- Function: hangs a drone's power-distribution box between two frame beams, closes it from above and carries off the heat of its converters.
- Datum: centre of the box, y rearward.
- Beams: M4 screws at x = ±200, y = −56 and 89.
- Box below: 260 × 184 mm over its ribs, M5 screws at (±118, ±80), foam seal on its rim.
- Six power sockets at x = ±42, ±72, ±102, y = 28; bodies 21 × 43 mm, M4 screws 27 mm either side.
- Five 16 mm low-voltage sockets at y = 70, 30 mm apart.
- Contactor, two converters and four bar supports hang from it by M4 and M6 screws.
- Cables pass down beside the box at x = ±156.
- About 3.5 kg hangs on it, at up to 2.6 g. Rain and ash reach the top.
- Yearly need: 300.

One flat sheet can be lid, hanger and heat sink at once, so all the electrics are mounted and tested on it before the box is closed. I cut it by laser from 3 mm 5052-H32 and anodise it; no bends are needed.

The front edge is as wide as the box, 260 mm. Behind y = −70 it widens to 440 mm to reach the beams. With the plate's own 0.56 kg, the load is (3.5 + 0.56) × 9.81 × 2.6 = 104 N over four M4 screws; the front pair is nearer the load and takes about 32 N each.

The socket windows are 21.6 × 43.6 mm, which leaves 8.4 mm of metal between neighbours at 30 mm pitch. Screw holes that open into the box are close, 4.3 mm for M4 and 6.4 mm for M6, so that an O-ring under the screw head can seal them.

Two rounded slots, 28 × 100 mm, let the cables down outside the box. On a bare edge of 3 mm sheet the cables would chafe as the aircraft vibrates, so I line each slot with rubber edge trim, about 235 mm long, glued on after anodising and before the cables go in. It has no metal core, so that it follows the 12 mm corners; 2.5 mm thick inside the edge, it leaves the cables 23 × 95 mm. Exposed edges are broken by deburring after the laser cut, before the plate is anodised.

The part in build123d (millimetres):

```python
"""Belly plate."""

from functools import cache
from build123d import *

CLEAR = {3: 3.4, 4: 4.5, 5: 5.5, 6: 6.6, 8: 9, 10: 10.5}
SEALED = {4: 4.3, 5: 5.3, 6: 6.4}  # close holes, for the O-ring under a self-sealing screw's head
BEAM_X = 220
FLANGE_X = 200
BELLY_SCREWS = (-345, -200)
PANEL_HOLE = 16.25
CASES = {"Flight controller": ((84, 54, 20), (5,), 0, 0, 0), "CAN hub": ((96, 56, 36), (6, 6, 5), 2, 0, 108),
         "Satellite receiver": ((86, 60, 24), (3,), 0, 0, 98), "Radio": ((100, 66, 28), (3,), 0, 0, 112), "Stop receiver": ((68, 40, 20), (4,), 0, 0, 80),
         "Converter": ((100, 44, 24), (), 0, 5, 80), "Gimbal controller": ((44, 36, 12), (2,), 1, 0, 28)}
BOX_Y = -289
BOX_WIDE = 254
BOX_LONG = 178
BOX_RIB = 3
BOX_PORTS = (236, 160)
BELLY_T = 3
BAR_APART = 20
TERMINAL_M = 6
PACK_PLUG_X, ARM_PLUGS_X, PLUGS_Y = 42, {1: 72, -1: 102}, 28
PLUG_SIZE = (16, 38, 32)
PLUG_WALL = 2.5
PLUG_SCREW = 27
FUSE_HOLES = 30
CONTACTOR_SCREW = 20
CONVERTER_AT = (52, -54)
OUTLETS = [(30 * k, 70) for k in range(-2, 3)]
Z = Vector(0, 0, 1)
SIDES = (1, -1)


def grid(wide, high):
    return [(a * wide / 2, b * high / 2) for a in SIDES for b in SIDES]


def hole(at, along, d, deep):
    add(Solid.make_cylinder(d / 2, deep, Plane(Vector(at), z_dir=Vector(along))), mode=Mode.SUBTRACT)


def block(x0, x1, y0, y1, z0, z1, r=0, mode=Mode.ADD):
    """A block between its faces; r rounds its upright edges."""
    with BuildSketch(Plane(((x0 + x1) / 2, (y0 + y1) / 2, z0))) as plan:
        RectangleRounded(x1 - x0, y1 - y0, r) if r else Rectangle(x1 - x0, y1 - y0)
    extrude(plan.sketch, z1 - z0, mode=mode)


def outline(*corners):
    """A face from corners (u, v), or (u, v, radius) where they are rounded."""
    with BuildSketch(mode=Mode.PRIVATE) as shape:
        area = sum(a[0] * b[1] - a[1] * b[0] for a, b in zip(corners, corners[1:] + corners[:1]))
        Polygon(*[c[:2] for c in corners][::1 if area > 0 else -1], align=None)
        for c in corners:
            if len(c) > 2:
                fillet(shape.vertices().sort_by_distance((*c[:2], 0))[0], c[2])
    return shape.sketch


def mirrored(*corners):
    """The whole outline from the corners of its right half."""
    return outline(*corners, *[(-c[0], *c[1:]) for c in corners[::-1]])


def lugs(units):
    """Where the units at these places are screwed down."""
    return [(x + side * CASES[name][-1] / 2, y) for name, (x, y) in units.items() if CASES[name][-1] for side in SIDES]


PLUS_Y = PLUGS_Y - BAR_APART / 2
MOTOR_BAR_Y, CONTACTOR_Y = PLUS_Y - FUSE_HOLES, PLUS_Y - FUSE_HOLES / 2
PACKS_X, FUSES_X = [side * PACK_PLUG_X for side in SIDES], [side * x for side in SIDES for x in ARM_PLUGS_X.values()]
PLUG_SCREWS = [(x, PLUGS_Y + side * PLUG_SCREW) for x in PACKS_X + FUSES_X for side in SIDES]
CONTACTOR_SCREWS = [(side * CONTACTOR_SCREW, CONTACTOR_Y) for side in SIDES]
CONVERTER_SCREWS = lugs({"Converter": CONVERTER_AT}) + lugs({"Converter": (-CONVERTER_AT[0], CONVERTER_AT[1])})


@cache
def make_belly_plate():
    """Carries the ribbed housing, is its lid and cools what hangs in it; about the housing's middle"""
    with BuildPart() as plate:
        front, back, neck = -BOX_LONG / 2 - BOX_RIB, BELLY_SCREWS[1] - BOX_Y + 14, BELLY_SCREWS[0] - BOX_Y - 14
        extrude(mirrored((BOX_WIDE / 2 + BOX_RIB, front, 6), (BOX_WIDE / 2 + 22, neck, 6), (BEAM_X, neck, 6), (BEAM_X, back, 6)), BELLY_T)
        with BuildSketch():
            with Locations(*[(x, PLUGS_Y) for x in PACKS_X + FUSES_X]):
                RectangleRounded(*(v + 2 * PLUG_WALL + 0.6 for v in PLUG_SIZE[:2]), 2)
        extrude(amount=BELLY_T, mode=Mode.SUBTRACT)
        for x, y in PLUG_SCREWS + CONTACTOR_SCREWS + CONVERTER_SCREWS:
            hole((x, y, 0), Z, SEALED[4], BELLY_T)
        for x in FUSES_X:
            hole((x, MOTOR_BAR_Y, 0), Z, SEALED[TERMINAL_M], BELLY_T)
        for x, y in OUTLETS:
            hole((x, y, 0), Z, PANEL_HOLE, BELLY_T)
        for side in SIDES:
            block(side * 156 - 14, side * 156 + 14, -30, 70, 0, BELLY_T, 12, Mode.SUBTRACT)  # for cables; lined with rubber edge trim
            for y in BELLY_SCREWS:
                hole((side * FLANGE_X, y - BOX_Y, 0), Z, CLEAR[4], BELLY_T)
        for x, y in grid(*BOX_PORTS):
            hole((x, y, 0), Z, CLEAR[5], BELLY_T)
    return plate.part


result = make_belly_plate()
```
